This tray keeps 81 screw-cap vials upright, nine by nine, at -80 °C under a lift-off lid; it is also rinsed and autoclaved at 121 °C, and 100,000 are needed a year. Measured from the middle of its underside, the lid's 131 mm square edge rests 28 mm up and brings down 50 N, its lip faces stand 129.2 mm apart from 1.5 to 8 mm above that, and its key, 0.8 mm wide, hangs down to 30.5 mm at 49.7 mm left and 64 mm back; the lip springs at about 5 N/mm near its corners and must be held by 1 to 5 N. Vials are up to 12.5 mm wide with 13.5 mm caps; the slimmest, 48 mm tall, measures 11.4 mm at the foot and 11.8 mm at 25 mm up, may lean 7° and must show 20 mm.

Eighty-one deep cells at this volume call for one injection moulding, in PP, which stands the autoclave. A 14.2 mm pitch clears the caps by 0.7 mm and puts a divider under the lid's key.

Cells taper from 13.4 mm to 13.0 mm at the floor, so they release from the core and still pass a 12.5 mm vial. The grid ends at 26.5 mm: the slim vial leans about 5°, and 22.7 mm of it shows. Each cell has a 3 mm drain.

The outer wall thickens to 2 mm at the ledge that carries the lid. Inside the ledge a 7 mm rim, 128.8 mm square, leaves the lip 0.2 mm of play a side. Eight ribs, 54 mm from the middle of each side, press 0.2 mm into the lip: 8 x 5 x 0.2 x 0.3 friction gives 2.4 N, still to be tested. A notch 2 mm wide and 5 mm deep takes the key.

CAD program (CadQuery, mm):

```python
"""Base."""

from math import radians, tan
import cadquery as cq

SIDE = 131  # cryobox, for a rack bay of 135 to 140
CORNER = 2
LEDGE_Z = 28
BODY_DRAFT = 2
RIM_H = 7
RIM_Z = LEDGE_Z + RIM_H
RIM_WALL = 0.85  # at the ledge
RIM_CORNER = 1.2
RIM_EDGE = 0.4  # leads the lid on
FOOT_EDGE = 0.8
FLOOR = 1.2
CELLS = 9
PITCH = 14.2
DIVIDER = 0.8  # under its lead-in
GRID_Z = 26.5
CELL = PITCH - DIVIDER  # cryovial hole, 12.7 to 13.8 clear
CELL_CORNER = 0.6
CELL_LEAD_H = 0.8  # the dividers' edges are bevelled
LEAD_ANGLE = 15  # of the lead-ins and ramps of base and lid
DRAIN_D = 3  # drains and vents each cell
ROOT = 0.3  # fillet in inside corners
DRAFT = 0.5
BASE_GATE_AT = (PITCH / 2, PITCH / 2)  # under a crossing, so that the dividers' roots lead the melt
BASE_WELL = 3.2  # keeps the gate mark off the bench
BASE_WELL_H = 0.5
LIP = 0.9  # the thinner band of the skirt, which takes the rim
PLAY = 0.2  # a side, between lip and rim
RIM_SIDE = SIDE - 2 * (LIP + PLAY)
GRIP = 0.2  # interference at each rib
RIB_AT = 54  # from the middle of a side: near the corners, where the skirt is stiff
RIB_D = 2  # mostly sunk in the rim
RIB_H = 5
RIB_LEAD_H = 1.6
KEY_X = (1 - CELLS / 2) * PITCH  # over the first divider, between two caps
KEY_Y = RIM_SIDE / 2 - RIM_WALL / 2
NOTCH_W = 2
NOTCH_H = 5
NOTCH_DRAFT = 3


def slope(height, draft=DRAFT):
    """How far a drafted wall leans over that height."""
    return height * tan(radians(draft))


def rounded_square(side, corner):
    """A centred square with rounded corners."""
    return cq.Sketch().rect(side, side).vertices().fillet(corner)


def level(z):
    """A horizontal workplane at that height."""
    return cq.Workplane("XY", origin=(0, 0, z))


throat_z = GRID_Z - CELL_LEAD_H
room = RIM_SIDE - 2 * (RIM_WALL + slope(LEDGE_Z - throat_z))

# One cell, with its lead-in and its drain
cell_lean = slope(throat_z - FLOOR)
pocket = (
    level(FLOOR)
    .placeSketch(rounded_square(CELL - 2 * cell_lean, CELL_CORNER - cell_lean))
    .extrude(throat_z - FLOOR, taper=-DRAFT)
    .faces("<Z")
    .edges()
    .fillet(ROOT)
)
cell_lead = (
    level(throat_z)
    .placeSketch(rounded_square(CELL, CELL_CORNER))
    .extrude(CELL_LEAD_H, taper=-LEAD_ANGLE)
)
drain = level(0).circle(DRAIN_D / 2).extrude(FLOOR)
pocket = pocket.union(cell_lead).union(drain)

rib = level(LEDGE_Z).circle(RIB_D / 2).extrude(RIB_H, taper=DRAFT)
rib_lead = (
    level(LEDGE_Z + RIB_H)
    .circle(RIB_D / 2 - slope(RIB_H))
    .extrude(RIB_LEAD_H, taper=LEAD_ANGLE)
)
rib = rib.union(rib_lead)

rim = (
    level(LEDGE_Z)
    .placeSketch(rounded_square(RIM_SIDE, RIM_CORNER))
    .extrude(RIM_H, taper=DRAFT)
    .faces(">Z")
    .edges()
    .fillet(RIM_EDGE)
)
# It reaches down past the lead-ins, which end at its inner face
rim = rim.union(
    level(throat_z)
    .placeSketch(rounded_square(RIM_SIDE, RIM_CORNER))
    .extrude(LEDGE_Z - throat_z)
)
# Friction ribs, then the open room above the dividers
rib_out = RIM_SIDE / 2 + PLAY + GRIP - RIB_D / 2
rib_points = [(x, y) for x in (-rib_out, rib_out) for y in (-RIB_AT, RIB_AT)]
rib_points += [(y, x) for x, y in rib_points]
rim = rim.union(
    cq.Workplane("XY")
    .pushPoints(rib_points)
    .eachpoint(lambda loc: rib.val().moved(loc))
)
rim = rim.cut(
    level(throat_z)
    .placeSketch(rounded_square(room, CELL_CORNER))
    .extrude(RIM_Z - throat_z, taper=-DRAFT)
)
# Notch for the lid's key
rim = rim.cut(
    level(RIM_Z - NOTCH_H)
    .center(KEY_X, KEY_Y)
    .rect(NOTCH_W, 2 * NOTCH_W)
    .extrude(NOTCH_H, taper=-NOTCH_DRAFT)
)

# Body, widest at the ledge
body_lean = slope(LEDGE_Z, BODY_DRAFT)
base = (
    level(0)
    .placeSketch(rounded_square(SIDE - 2 * body_lean, CORNER - body_lean))
    .extrude(LEDGE_Z, taper=-BODY_DRAFT)
    .faces("<Z")
    .edges()
    .fillet(FOOT_EDGE)
)
# Well for the gate mark
base = base.cut(
    level(0)
    .center(*BASE_GATE_AT)
    .circle(BASE_WELL / 2)
    .extrude(BASE_WELL_H, taper=LEAD_ANGLE)
)
# Seat of the rim, and the cells
base = base.cut(
    level(GRID_Z)
    .placeSketch(rounded_square(RIM_SIDE, RIM_CORNER))
    .extrude(LEDGE_Z - GRID_Z)
)
base = base.cut(
    cq.Workplane("XY")
    .rarray(PITCH, PITCH, CELLS, CELLS)
    .eachpoint(lambda loc: pocket.val().moved(loc))
)
base = base.union(rim)

result = base
```
